The last piece of a robot arm carries the gripper and must offer an ISO 9409-1-50-4-M6 face. Measure back from that face. The last joint's output disc is 72 mm in diameter with its front at 12 mm. Two 5 mm pins stand 4 mm out of it on a 62 mm circle, and eight conical seats for M6 cone-point screws lie round its rim at 19.3 mm, evenly spaced, with each pin midway between two of them. A lip seal on the joint needs a 90 mm bore from 28.5 mm back. A stationary ring of 96 mm diameter begins at 39.5 mm, and the outside should continue it. There is no access for screws from behind. The load is 12 kg, centred 180 mm in front, and up to 113 N m about the axis at a jam. Indoors; 100 a year.

One face is fixed by the standard and the other by the joint, both round, so I turn the part from 6061. It is 96 mm across and 39 mm long, which leaves 0.5 mm to the stationary ring.

The front has the standard's 63 mm pilot and 31.5 mm recess, both 6 mm deep, with four M6 holes and one 6 mm dowel hole on the 50 mm circle. A 20 mm bore goes through.

The back slips over the output disc. Its pins carry the torque: 113 / 0.062 = 1.8 kN each, which presses the hole walls with about 100 MPa. The pin holes are blind with flat floors, because only 1.4 mm remains at the pilot's root.

Eight radial M6 threads lie 19 mm behind the face, in a 12 mm wall. The seats are 0.3 mm farther back, so the cone points pull the flange onto the disc as they tighten. Round the seal the wall is 3 mm.

CAD program (build123d, mm):

```python
"""Tool flange. ISO 9409-1-50-4-M6. z = 0 is that face and z runs out of it, so the part lies at negative z."""

import math
from types import SimpleNamespace as Sizes
from build123d import *

FLANGE_L = 127
SEAM_6 = 83
WRIST_D = 96
TOOL_PILOT, TOOL_RECESS, TOOL_PCD = 63, 31.5, 50  # ISO 9409-1-50-4-M6
CLEAR = {2.5: 2.9, 3: 3.4, 4: 4.5, 5: 5.5, 6: 6.6, 8: 9, 10: 11}
HEAD = {2.5: 4.5, 3: 5.5, 4: 7, 5: 8.5, 6: 10, 8: 13, 10: 16}
BEARINGS = {6805: (25, 37, 7), 6803: (17, 26, 5), 6801: (12, 21, 5)}  # bore, outside, width
WAVE_H = 1.4
BOLTS = 12
RADIAL_SCREWS = 8
SET_SCREW = 6
WRIST_DOWEL_HOLE = 5.02
WRIST_DOWEL_OUT = 4
WRIST_DOWEL_PCD = 62
LINK_DOWEL_ANGLE = 45
RING_T, RING_LIP, READER_T, READER_GAP = 3, 0.5, 1.5, 0.5
CAP_PILOT = 1.5
CAP_T = 6.5
PAD_GAP = 4
SPOT_STOCK = 2
SPOT_H = 6


def drive_sizes(**given):
    """A drive's z runs toward its output from the underside of the reducer's flange."""
    s = Sizes(**given)
    s.tail, s.bearing, s.bearing_w = BEARINGS[s.rotor_bearing]
    s.journal, s.cap_seat, s.cap_seat_w = BEARINGS[s.tube_bearing]
    s.hub_l = 5 * (s.stack // 5 + 1)
    s.input_z = -s.depth - 8
    s.stack_top = s.input_z - 3
    s.stack_end = s.stack_top - s.stack
    s.hub_end = s.input_z - s.hub_l
    s.wall_z = s.stack_end - s.coil - 2.5
    s.washer_z = s.wall_z - s.bearing_w - WAVE_H
    s.back_z = s.wall_z - s.wall
    s.land_z = s.back_z + CAP_PILOT
    s.brake_z = s.back_z - s.brake_h
    s.reader_z = s.brake_z - 1 - RING_T - READER_GAP
    s.shaft_end = s.reader_z + READER_GAP + RING_LIP
    s.ring_z = s.reader_z - READER_T - READER_GAP
    s.cap_floor = s.ring_z - RING_T - 0.5
    s.cap_z = s.cap_floor - CAP_T
    s.board_z = s.cap_z - PAD_GAP
    s.window = (-s.depth - 3, -s.depth - 8)
    s.link_z = s.out_z + s.out_t
    s.seal_d = s.od + 2 * s.seal
    s.tube_seat = s.tube - 1
    s.pocket = HEAD[s.small] + 3
    s.clamp_w = 2 * s.out_screw + 1
    s.radial = s.kind == "Small"
    s.lead_hole = 5.5 if s.radial else 9.5
    s.skirt_z = 1 if s.radial else 1 - s.collar
    return s


SMALL = drive_sizes(name="20", size=20, od=86, flange=7, pcd=80, screw=3, body=70, depth=16, out_z=16, out_d=58, out_pcd=46, out_screw=3, bore=19, shaft=24, in_d=32, in_pcd=25.5,
                    shell=74, seat=12, motor=66, stack=12, coil=4.5, gap_d=45, hub=33, lead_r=24, brake=46, brake_pcd=39, out_t=12, out_od=72, pilot=30, web=6, seal=2,
                    rated=52, peak=113, motor_nm=0.7, rpm=4400, brake_nm=0.8, rated_amps=5.2, grams=(540, 195, 75, 175, 62, 105, 15),
                    collar=4, wall=8.5, in_screw=3, rotor_bearing=6803, tube_bearing=6801, flats=16.2, tube=14, tube_bore=10, brake_h=12, small=2.5, cap_bore=52, cap_screw=30,
                    board=67, board_pcd=61, bridges=(150, 90, 30), kind="Small")
CUT = Mode.SUBTRACT
Z = Vector(0, 0, 1)
HERE = Location()


def facing(point, way):
    """A place at the point whose z runs along way."""
    return Plane(Vector(point), z_dir=Vector(way)).location


def polar(r, angle, z=0):
    return Vector(r * math.cos(math.radians(angle)), r * math.sin(math.radians(angle)), z)


def ring(pcd, count, z=0, start=0):
    return [polar(pcd / 2, start + 360 * k / count, z) for k in range(count)]


def lathed(profile, at=HERE):
    """A body of revolution from corners (diameter, z) or (diameter, z, chamfer)."""
    spots, points = [Vector(p[0] / 2, 0, p[1]) for p in profile], []
    for k, (p, spot) in enumerate(zip(profile, spots)):
        points += [spot + (spots[j % len(spots)] - spot).normalized() * p[2] for j in (k - 1, k + 1)] if len(p) > 2 else [spot]
    return Solid.revolve(Face(Wire.make_polygon(points)), 360, Axis.Z).moved(at)


def rod(point, way, d, length):
    return Solid.make_cylinder(d / 2, length, Plane(Vector(point), z_dir=Vector(way)))


def holes(points, way, d, depth):
    add([rod(p, way, d, depth) for p in points], mode=CUT)


def spot(at, point):
    return (at * Pos(Vector(point))).position


def way_of(at, way):
    return spot(at, way) - at.position


def link_dowel(s, z):
    return polar(s.out_pcd / 2, LINK_DOWEL_ANGLE, z)


def radial_places(s, r):
    return [facing(p, (p.X, p.Y, 0)) for p in ring(2 * r, RADIAL_SCREWS, s.out_z + s.out_t / 2 - 1, 180 / RADIAL_SCREWS)]


def wrist_dowels(z):
    return ring(WRIST_DOWEL_PCD, 2, z)


J6_IN_WRIST = Pos(0, 0, SEAM_6 + SMALL.collar)
J6_IN_TOOL = Pos(0, 0, -FLANGE_L) * J6_IN_WRIST * Rot(0, 0, 90)


def cast_floor(s):
    """The far side of a socket's web. A blind socket, like this part's, does not use it."""
    return s.link_z + s.web + (0 if s.radial else SPOT_STOCK)


def socket_steps(s):
    """Diameter and floor of each step of a socket: seal, output flange, pilot."""
    return [(s.seal_d, s.flange + s.screw + 1.5), (s.out_od if s.radial else s.body + 3, s.link_z), (s.pilot, cast_floor(s) + 1)]


def spot_face(s):
    return s.out_pcd + s.clamp_w + 2


def cut_socket(s, at, blind=False):
    profile, top = [(0, s.skirt_z)], s.skirt_z
    for d, floor in socket_steps(s)[:2 if blind else 3]:
        profile += [(d + 1.2, top), (d, top + 0.6), (d, floor)]
        top = floor
    profile[0:1] = [(0, s.skirt_z - 1), (s.seal_d + 1.2, s.skirt_z - 1)]
    add(lathed([*profile, (0, top)], at), mode=CUT)
    if s.radial:
        for place in radial_places(s, WRIST_D / 2 + 1):
            holes([(at * place).position], way_of(at * place, -Z), SET_SCREW, (WRIST_D - s.out_od) / 2 + 2)
        pins = [spot(at, p) for p in wrist_dowels(s.link_z)]
        holes(pins, way_of(at, Z), WRIST_DOWEL_HOLE, WRIST_DOWEL_OUT + 0.6 if blind else s.web)  # the blind ones have flat floors
    else:
        holes([spot(at, p) for p in ring(s.out_pcd, BOLTS, s.link_z)], way_of(at, Z), CLEAR[s.out_screw], s.web)
        holes([spot(at, link_dowel(s, s.link_z))], way_of(at, Z), s.out_screw + 0.1, s.web)
        holes([spot(at, (0, 0, s.link_z + s.web))], way_of(at, Z), spot_face(s), SPOT_H)


back = spot(J6_IN_TOOL, (0, 0, SMALL.skirt_z)).Z
with BuildPart() as flange:
    add(lathed([(20, back), (WRIST_D, back, 0.5), (WRIST_D, -12), (WRIST_D - 12, -6), (TOOL_PILOT, -6), (TOOL_PILOT, 0, 0.5), (TOOL_RECESS, 0, 0.5), (TOOL_RECESS, -6), (20, -6)]))
    cut_socket(SMALL, J6_IN_TOOL, blind=True)
    holes(ring(TOOL_PCD, 4, 0, 45), -Z, 6, 12)
    holes([polar(TOOL_PCD / 2, 0)], -Z, 6, 12)

result = flange.part
```
